An electrician clamps each wire of a valve's cable plug under a small screw. This piece lies between screw head and wire. Datum: the screw's axis, at the top of the contact's tab.

- Screw: M2.5 with a pan head 5 mm across.
- Tab: flat, 5.2 mm wide.
- Wire: a core of up to 1.5 mm², 1.4 mm across if solid, laid beside the screw on either side. It must not squeeze out sideways as the screw is tightened.
- Plastic walls leave 7.5 mm across the tab.
- Damp air can get in whenever the plug is open.
- 300,000 a year.

A flat washer would let a round core roll out from under the screw. I bend a lip down each side instead, making a small channel over the tab.

Inside, the channel is 6.0 mm wide. That leaves 1.75 mm between screw and lip, enough for the 1.4 mm core. The lips are 1.4 mm deep, so they still reach the tab's surface with a solid core clamped beneath. Outside it measures 7.2 mm, within the 7.5 mm between the walls.

At 300,000 a year a progressive die suits it: pierce, cut the lips free, bend and part. DC01 strip of 0.61 mm bends easily to the 0.4 mm inner radius, and 5 µm of zinc protects it from damp. The hole is 2.7 mm for the M2.5 screw, and the length along the tab is 5.2 mm.

CAD program (build123d, mm):

```python
"""Terminal saddle. The clamp plate under a terminal screw, with a lip down each side of the contact's tab."""

from build123d import *

CONTACT_W = 5.2
SADDLE_T, SADDLE_R, SADDLE_L, SADDLE_LIP, SADDLE_HOLE_D = 0.61, 0.4, 5.2, 1.4, 2.7  # its lips keep a core of 1.5 mm2 beside the screw

inside = CONTACT_W + 2 * SADDLE_R
with BuildPart() as saddle:
    with BuildSketch(Plane.YZ):
        with Locations((0, -SADDLE_LIP)):
            RectangleRounded(inside + 2 * SADDLE_T, 2 * (SADDLE_LIP + SADDLE_T), SADDLE_R + SADDLE_T)
            RectangleRounded(inside, 2 * SADDLE_LIP, SADDLE_R, mode=Mode.SUBTRACT)
            Rectangle(2 * inside, inside, align=(Align.CENTER, Align.MAX), mode=Mode.SUBTRACT)
    extrude(amount=SADDLE_L / 2, both=True)
    Hole(SADDLE_HOLE_D / 2)

result = saddle.part
```
